- Sets the preload of two ball bearings on the spindle of a camera pan head.
- Datum: top face of the upper bearing, z = 0, on the spindle's axis.
- Spindle: aluminium, thread M20 × 0.75 from z −0.3 to 3.4.
- Bearing: 20 mm bore. The inner ring's face ends at 23.8 mm diameter; the shield and outer ring beyond it turn against the spindle and mustn't be touched.
- Above: a wheel fixed to the spindle, hollowed to 27 mm diameter, with its web at z = 4.
- Tightened from above, before the wheel is fitted: first to 3 N m to seat the rings, then backed off and set at 0.5 N m with thread lock.
- Must also hold 67 N if the camera hangs below.
- Dry, shielded from dust. 1,500 a year.

The nut may press on the inner ring alone, so it gets a nose of 23 mm diameter, 0.4 mm high, which stays inside the ring's 23.8 mm. Above the nose it widens to 26 mm to give the key a better lever; that leaves 0.5 mm all round in the wheel's hollow.

It is 3.5 mm tall, 0.5 mm short of the web, and holds more than four turns of thread. With a friction arm of about 3.4 mm, 3 N m presses with some 880 N and 0.5 N m with about 150 N, so the set preload also exceeds the hanging 67 N.

I turn it from brass, which doesn't gall on an aluminium thread. Nose and thread are cut in one chucking, because a nose out of square would tilt the ring. One cut across the top, 2 mm wide and 1 mm deep, gives two slots for a pin key.

CAD program (build123d, mm):

```python
"""Spindle nut. M20 x 0.75; its nose bears on the upper bearing's inner ring alone."""

from build123d import *

MAIN_BORE = 20
SHOULDER_D = 23
SPINDLE_NUT_D, SPINDLE_NUT_T, SPINDLE_NUT_NOSE = 26, 3.5, 0.4
NUT_SLOT = 2
DOWN = (Align.CENTER, Align.CENTER, Align.MAX)


def turned(*points):
    """A solid turned about z from its half section (diameter, z)."""
    with BuildPart(mode=Mode.PRIVATE) as solid:
        with BuildSketch(Plane.XZ):
            with BuildLine():
                Polyline(*[(d / 2, z) for d, z in points], close=True)
            make_face()
        revolve(axis=Axis.Z)
    return solid.part


def spindle_nut_section():
    return [(SHOULDER_D, 0), (SHOULDER_D, SPINDLE_NUT_NOSE), (SPINDLE_NUT_D, SPINDLE_NUT_NOSE), (SPINDLE_NUT_D, SPINDLE_NUT_T)]


with BuildPart() as nut:
    add(turned((MAIN_BORE, 0), *spindle_nut_section(), (MAIN_BORE, SPINDLE_NUT_T)))
    with Locations((0, 0, SPINDLE_NUT_T)):
        Box(NUT_SLOT, 2 * SPINDLE_NUT_D, NUT_SLOT / 2, align=DOWN, mode=Mode.SUBTRACT)

result = nut.part
```
